On the port side of a survey boat's deck a carrying strap is held by two M5 screws about 141 mm apart. The deck there is a plastic shell 3 mm thick, curved both ways, and its surface is given as a file. Below it, each screw ends in a 20 mm washer 1.2 mm thick and a locknut 6.2 mm high, which need a flat seat. The screws reach 17.6 mm below the deck's outside. A jerk while the boat is carried pulls with 400 N. The bay is damp and warms in the sun. This side needs 200 a year.

A washer on the curved shell would touch at its edge and dent it. The pad fills the space: its top follows the shell's inside, less 0.2 mm for glue, and its underside is flat.

That free-form top, at 200 a year, suits printing. It is printed solid in ASA with the flat face down, so no support touches either face.

One bar serves both screws. It is 26 mm wide and runs 13 mm past each hole, about 167 mm in all. Each washer presses on it with half of the 400 N, over 290 mm², or 0.7 MPa. The bar is 5.8 mm thick there, too thin to spread that along its whole length: taken as spreading at 45 degrees, the load reaches the shell over some 650 mm² round each hole, or 0.3 MPa. ASA bears both easily. The flat face lies 9 mm below the deck's outside. The screws then stand 8.6 mm out of it, enough for washer and nut at 7.4 mm. The holes are 5.5 mm.

The part in CadQuery (millimetres):

```python
"""Port pad."""

import math
import cadquery as cq

WALL = 3
GLUE = 0.2  # bond line
SHEER_Z = 205  # hull and deck meet here, inside the fender
DECK_X, DECK_Z, DECK_FALL = 760, 357, 2.7  # the deck's flat top: a point on it, and how it falls aft
TOP = cq.Plane(cq.Location((DECK_X, 0, DECK_Z), (0, DECK_FALL, 0)))
DECK = [(68, 0, 136, 0, 332, 275, 0, .45), (74, 24, 140, 10, 330, 278, 6, .45), (106, 84, 172, 48, 316, 296, 24, .45),
        (172, 156, 236, 108, 308, 336, 64, .45), (300, 232, 336, 182, 320, 400, 130, .45), (465, 286, 480, 240, 336, 500, 162, .4),
        (720, 316, 720, 274, 338, 720, 178, .22), (1000, 314, 1000, 282, 324, 1000, 192, .16), (1300, 313, 1300, 289, 305, 1300, 222, .16),
        (1480, 311, 1476, 294, 296, 1466, 256, .2), (1540, 310, 1534, 295, 293, 1516, 260, .25), (1566, 309, 1560, 295, 292, 1538, 260, .3),
        (1566, 284, 1560, 270, 292, 1538, 240, .3), (1566, 220, 1560, 210, 292, 1538, 185, .3), (1566, 100, 1560, 95, 292, 1538, 85, .3),
        (1566, 0, 1560, 0, 292, 1538, 0, .3)]
GRIP_ENDS = ((-316, 215), (-178, 242))  # a side handle's two screws
PAD_W, PAD_DEPTH = 26, 9  # pads give the nuts of tow eye and grips a flat seat, this deep under the curved deck's outside
CLEAR = {3: 3.4, 4: 4.5, 5: 5.5, 6: 6.6, 8: 9, 12: 12.2, 16: 16.5, 22: 22.5}  # clearance holes


def flip(p):
    return cq.Vector(p.x, -p.y, p.z)


def faired(rows, steps=3):
    """Points along one side of a closed, symmetric cubic B-spline that has these control rows."""
    across = lambda r: (r[0], -r[1], *r[2:])
    net, out = [across(rows[1]), *rows, across(rows[-2]), across(rows[-3])], []
    for k in range((len(rows) - 1) * steps + 1):
        i, t = k // steps, k % steps / steps
        weights = ((1 - t) ** 3, 3 * t**3 - 6 * t * t + 4, -3 * t**3 + 3 * t * t + 3 * t + 1, t**3)
        out.append(tuple(sum(w * v for w, v in zip(weights, column)) / 6 for column in zip(*net[i:i + 4])))
    return out


def headings(line):
    loop = [flip(line[2]), flip(line[1]), *line, flip(line[-2]), flip(line[-3])]
    return [((d - b) * 8 - (e - a)) * (1 / 12) for a, b, d, e in zip(loop, loop[1:], loop[3:], loop[4:])]


def edge(line):
    """The starboard edge through a line of points."""
    ways = headings(line)
    spline = cq.Edge.makeSpline(line, tangents=[ways[0], ways[-1]], parameters=list(range(len(line))), scale=False)
    return cq.Wire.assembleEdges([spline])


def top_z(x):
    return DECK_Z - (x - DECK_X) * math.tan(math.radians(DECK_FALL))


def mix(a, b, t):
    return a + (b - a) * t


def deck_round(depth=0):
    """The starboard round between the deck's side and its top, moved down by depth along its normals."""
    feet = [cq.Vector(x, y, SHEER_Z + WALL) for x, y in faired([r[0:2] for r in DECK])]
    knuckles = faired([(*r[2:5], r[7]) for r in DECK])
    flats = [cq.Vector(x, y, top_z(x)) for x, y in faired([r[5:7] for r in DECK])]
    corners = []
    for f, (x, y, z, share), t in zip(feet, knuckles, flats):
        k = cq.Vector(x, y, z)
        side = min((f - k).Length, 2 * (t - k).Length)
        corners.append((k, k + (f - k).normalized() * (share * side), mix(k, t, share)))
    sections = []
    for t in (0, .25, .5, .75, 1):
        line = [mix(mix(a, c, t), mix(c, b, t), t) for c, a, b in corners]
        slopes = [mix(c - a, b - c, t) for c, a, b in corners]
        sections.append(edge([p - v.cross(u).normalized() * depth for p, u, v in zip(line, headings(line), slopes)]))
    return cq.Solid.makeLoft(sections).Faces()[0]


def on_deck(deck, x, y):
    """The point on the deck's outside under (x, y) of its top, and the normal there."""
    start = TOP.toWorldCoords((x, y, 50))
    line = cq.Edge.makeLine(start, start - TOP.zDir * 300)
    # the line's ends lie above and below the deck
    point = sorted((v.Center() for v in line.split(deck).Vertices()), key=lambda p: p.z)[1]
    normal = deck.normalAt(point).normalized()
    return point, normal if normal.z > 0 else normal * -1


outside = deck_round()
(a, a_normal), (b, b_normal) = [on_deck(outside, x, y) for x, y in GRIP_ENDS]
GRIP_SPAN = (b - a).Length
along, up = (b - a).normalized(), a_normal + b_normal
grip_place = cq.Plane(origin=(a + b) * 0.5, xDir=along, normal=up - along * up.dot(along))

plate = (
    cq.Workplane("XY")
    .box(GRIP_SPAN + PAD_W, PAD_W, 2 * PAD_DEPTH)
    .edges("|Z")
    .fillet(8)
    .faces(">Z")
    .workplane(origin=(0, 0, 0))
    .rarray(GRIP_SPAN, 1, 2, 1)
    .hole(CLEAR[5])
)

# A pad whose top follows the deck's inside under a place.
inside = deck_round(WALL + GLUE).moved(grip_place.location.inverse)
starboard_pad = cq.Workplane(obj=plate.val().split(inside)).solids("<Z")

result = starboard_pad.mirror("XZ")
```
